A one-way valve keeps the vacuum in a milking bottle while the hand pump returns, and this is its moving piece, which must also seal the joint between the valve's two halves. Counting from the hose-side half's flat face towards the pump, a round land with a 3.7 mm hole, 5.2 mm across, stands 0.4 mm high; the pump-side half's face is at 1.6 mm, in a recess 12.0 mm across with a 9.2 mm chamber beyond it. Air flows from the hole to the chamber only. Users take the valve apart to wash it, so it must work either way round and stay with the pump-side half. Vacuum is 38 kPa in work and 85 kPa at most; 30,000 pieces a year.

Flap and joint seal can be one piece of silicone, 50 Shore A, compression moulded and parted in its middle plane, away from the sealing faces.

The flap is 6.4 mm across and 1 mm thick, so it overlaps the 5.2 mm land by 0.6 mm all round. A 3 mm wide bridge is its hinge. With the disc centred between the faces, the flap's underside would lie at 0.3 mm; the land at 0.4 mm bends it by 0.1 mm, so it rests shut.

The rim is 2 mm thick and is squeezed to 1.6 mm, or 20%. Its edges are rounded at 0.75 mm, which cuts its section from 3.2 to 2.7 mm². Squeezed, it has 1.5 x 1.6 = 2.4 mm² within its own width, so the rest swells about 0.3 mm inward, into the 1.3 mm gap round the flap. The bridge may carry the flap aside by as much, which still leaves it 0.3 mm beyond the land's edge. A square rim filling the recess could roll inward and lift the flap.

The outside is 12.2 mm, a light press in the 12.0 mm recess, so the disc stays there when the halves part. Both faces are alike.

CAD program (OpenSCAD, mm):

```openscad
// Valve disc. Alike on both faces, so that it can't be put back the wrong way round.
//
// Measured from its middle plane, which lies 0.8 mm from the hose-side half's flat face when fitted.

$fn = 96;

DISC_D = 12.2;
DISC_T = 1;
DISC_RIM_T = 2;
DISC_RIM_R = 0.75;
FLAP_D = 6.4;
SLOT_D = 9;
BRIDGE_W = 3;

module flap() {
    cylinder(d = FLAP_D, h = DISC_T, center = true);
}

module bridge() {
    translate([-(SLOT_D / 2 + 0.5), -BRIDGE_W / 2, -DISC_T / 2])
        cube([SLOT_D / 2 + 0.5, BRIDGE_W, DISC_T]);
}

// Bead that seals between the valve's two halves; rounded, so that it swells less towards the flap and leaves it on its land
module bead_profile() {
    translate([(DISC_D + SLOT_D) / 4, 0])
        offset(r = DISC_RIM_R)
            offset(delta = -DISC_RIM_R)
                square([(DISC_D - SLOT_D) / 2, DISC_RIM_T], center = true);
}

module bead() {
    rotate_extrude()
        bead_profile();
}

union() {
    flap();
    bridge();
    bead();
}
```
